At the hips and knees of an exoskeleton this arm carries the drive's torque, 35 N m continuous and 152 N m at peak, down to the next link, and must let strain gauges measure it. From the joint's axis and the hub's face, it fits a 20 mm spigot, eight M4 screws and a 5 mm dowel on a 41 mm circle (the dowel straight up, the rest at 40° steps); stops at 35 to 48.5 mm radius on one side and 30.5 to 48.5 mm on the other meet flanks 28 mm apart, and a fixed cover of 98 mm diameter lies 6.5 mm from the hub's face on the wearer's side. Below, a 22 × 6 mm bar whose middle plane is 2.5 mm from the hub's face, toward the wearer, is clamped by an M6 lever at 112 mm, a leg cuff takes M4 screws at 100 and 144 mm on a face 12.5 mm from the hub's, and 80 arms are needed a year.

I need a part that is stiff at both ends and strains measurably in between. It is milled from 7075 and anodised.

The neck is 28 mm wide and 5.5 mm thick, which leaves 1 mm to the fixed cover. A window 11 mm wide, from 47 to 63 mm below the axis, splits it into two beams, with the gauges just outboard of where the stops touch. Its inertia is 5.5 × (28³ − 11³) / 12 = 9,450 mm⁴. At 35 N m the window's walls, where the gauges sit, see 20 MPa and the outer edges 52. At 152 N m the edges reach 225 MPa, less than half of yield.

From 64 mm on, the arm is 12.5 mm thick, with a channel 22.1 mm wide for the bar. The channel is 5.5 mm deep, so the 6 mm bar stands proud and the lever really clamps it.

The hub's screws are countersunk beneath the cover. A groove 1.6 mm wide leads the gauges' wires to the hub, and two M3 threads below the window hold a guard.

CAD program (build123d, mm):

```python
"""Output arm. Z runs along the joint's axis, away from the wearer, and Y up the link.
z = 0 is the bar's middle plane, so the hub's face is at z = 2.5."""

import math
from build123d import *

CLEAR = {3: 3.4, 4: 4.5, 5: 5.5, 6: 6.6, 8: 8.4}
PITCH = {3: 0.5, 4: 0.7, 5: 0.8, 6: 1, 8: 1.25, 15: 1, 16: 1.5, 50: 0.75, 68: 1}
TAP_DRILL = {3: 2.5, 4: 3.3, 5: 4.2, 6: 5, 8: 6.8, 50: 49.25, 68: 67}
SINK_D = 9  # takes the head of ISO 10642 M4
LEAD_IN = 0.5
INNER_LAND = 55
HUB_SPIGOT_D = 20
CONE_D = 98


def polar(radius, angles):
    """Points on a circle, by their angles from +Y toward +X."""
    return [(radius * math.sin(math.radians(a)), radius * math.cos(math.radians(a))) for a in angles]


HUB_DOWEL, *HUB_SCREWS = polar(20.5, range(0, 360, 40))  # one dowel and 8 x M4
BAR_T = 6
ARM_W, ARM_BACK, CHANNEL_W, CHANNEL_START = 28, -10, 22.1, 70
OUTPUT_END, OUTPUT_LEVER, OUTPUT_CUFF_HOLES = 156, 112, (-144, -100)
OUTPUT_FACE, NECK_END = 2.5, 64
WINDOW_W, WINDOW = 11, (47, 63)  # leaves the two beams that the gauges measure, beyond the stretch that meets the stops
LEAD_EXIT, LEAD_GROOVE_W, LEAD_GROOVE_DEPTH = -14, 1.6, 1.3  # the gauges' lead is potted in it
GUARD_SCREWS = [(-8.5, -67), (8.5, -67)]
UP = (Align.CENTER, Align.CENTER, Align.MIN)


def level(z, down=False):
    """The plane at height z; with down, its normal points to -Z and X stays."""
    return Plane((0, 0, z), (1, 0, 0), (0, 0, -1 if down else 1))


def on(z, points, down=False):
    """Places at these points of the plane at height z, looking up or down."""
    return [Location(Plane((x, y, z), (1, 0, 0), (0, 0, -1 if down else 1))) for x, y in points]


def chamfered(corners):
    """A half section (radius, z) with each corner that has a third number cut by that much."""
    points = []
    for before, here, after in zip(corners[-1:] + corners, corners, corners[1:] + corners[:1]):
        at = Vector(here[:2])
        cuts = [at + (Vector(other[:2]) - at).normalized() * here[2] for other in (before, after)] if len(here) > 2 else [at]
        points += [(p.X, p.Y) for p in cuts]
    return points


def turned(corners):
    """The solid that a half section sweeps about Z."""
    with BuildPart() as part:
        with BuildSketch(Plane.XZ):
            with BuildLine():
                Polyline(chamfered(corners), close=True)
            make_face()
        revolve(axis=Axis.Z)
    return part.part


def ring(inner, outer, z0, z1, edge=0):
    """The half section of a plain ring, by its diameters."""
    corners = [(inner / 2, z0), (outer / 2, z0), (outer / 2, z1), (inner / 2, z1)]
    return [(r, z, edge) if edge and r else (r, z) for r, z in corners]


def outline(corners):
    """A flat face inside corners (x, y, radius)."""
    with BuildSketch() as sketch:
        with BuildLine():
            Polyline([c[:2] for c in corners], close=True)
        make_face()
        for x, y, radius in corners:
            if radius:
                fillet(sketch.vertices().sort_by_distance((x, y, 0))[0], radius)
    face = sketch.face()
    return face if face.normal_at().Z > 0 else -face


def both_sides(corners):
    """Corners on the +X side, followed by their mirror images."""
    return corners + [(-x, y, radius) for x, y, radius in reversed(corners)]


def blind(d, depth):
    """A drilled hole down from z = 0, with the drill's point."""
    return turned([(0, 0), (d / 2, 0), (d / 2, -depth), (0, -depth - 0.18 * d)])


def tapped(d, depth):
    """A blind thread down from z = 0, over its deeper pilot hole."""
    return turned(ring(0, d, -depth, 0)) + blind(TAP_DRILL[d], depth + 3 * PITCH[d])


def channel(way, end):
    """The room for the bar, open at the arm's end."""
    with BuildPart() as part:
        with BuildSketch(level(-BAR_T / 2)):
            with Locations((0, way * (CHANNEL_START + end + 10) / 2)):
                RectangleRounded(CHANNEL_W, end + 10 - CHANNEL_START, 3.5)
        extrude(amount=BAR_T)
    return part.part


def lead_groove(window):
    """Its two ends along Y: in that window, and by the hub."""
    return -window[0] - 1, LEAD_EXIT


def lead_way(window, back):
    """The room that the groove for the gauges' lead takes out of an arm's back."""
    with BuildPart() as part:
        with BuildSketch(level(LEAD_GROOVE_DEPTH - BAR_T / 2)):
            SlotCenterPoint((0, sum(lead_groove(window)) / 2), (0, LEAD_EXIT), LEAD_GROOVE_W)
        extrude(amount=back)
    return part.part


def output_blank(flank, back, step, window_w, window, window_r):
    """The arm before its channel, groove and threads are cut: the disc on the hub, the neck with its measuring window, and from step on a thick end."""
    with BuildPart() as part:
        with BuildSketch(level(back)):
            add(outline(both_sides(flank)))
            Circle(INNER_LAND / 2)
            fillet(vertices().filter_by(lambda v: abs(abs(v.X) - flank[0][0]) < 0.01 and -30 < v.Y < 0), 7)
            Circle(HUB_SPIGOT_D / 2, mode=Mode.SUBTRACT)
            with Locations((0, -sum(window) / 2)):
                RectangleRounded(window_w, window[1] - window[0], window_r, mode=Mode.SUBTRACT)
        extrude(amount=OUTPUT_FACE - back)
        with Locations((0, 0, back)):
            Box(CONE_D, 2 * step, -BAR_T / 2 - back, align=UP, mode=Mode.SUBTRACT)
        with Locations(on(-BAR_T / 2, HUB_SCREWS, down=True)):
            CounterSinkHole(CLEAR[4] / 2, SINK_D / 2, counter_sink_angle=90)
        with Locations(HUB_DOWEL):
            Hole(5.02 / 2)
        chamfer(part.edges().filter_by(GeomType.CIRCLE).filter_by(lambda e: abs(e.radius - HUB_SPIGOT_D / 2) < 0.01).sort_by(Axis.Z)[-1], LEAD_IN)
    return part.part


with BuildPart() as part:
    add(output_blank([(ARM_W / 2, 0, 0), (ARM_W / 2, -OUTPUT_END, 1)], ARM_BACK, NECK_END, WINDOW_W, WINDOW, 3.5))
    add(channel(-1, OUTPUT_END), mode=Mode.SUBTRACT)
    add(lead_way(WINDOW, ARM_BACK), mode=Mode.SUBTRACT)
    with Locations((0, -OUTPUT_LEVER)):
        Hole(6 / 2)
    with Locations([(0, y) for y in OUTPUT_CUFF_HOLES]):
        Hole(4 / 2)
    with Locations(on(OUTPUT_FACE, GUARD_SCREWS)):
        add(tapped(3, 6), mode=Mode.SUBTRACT)

result = part.part
```
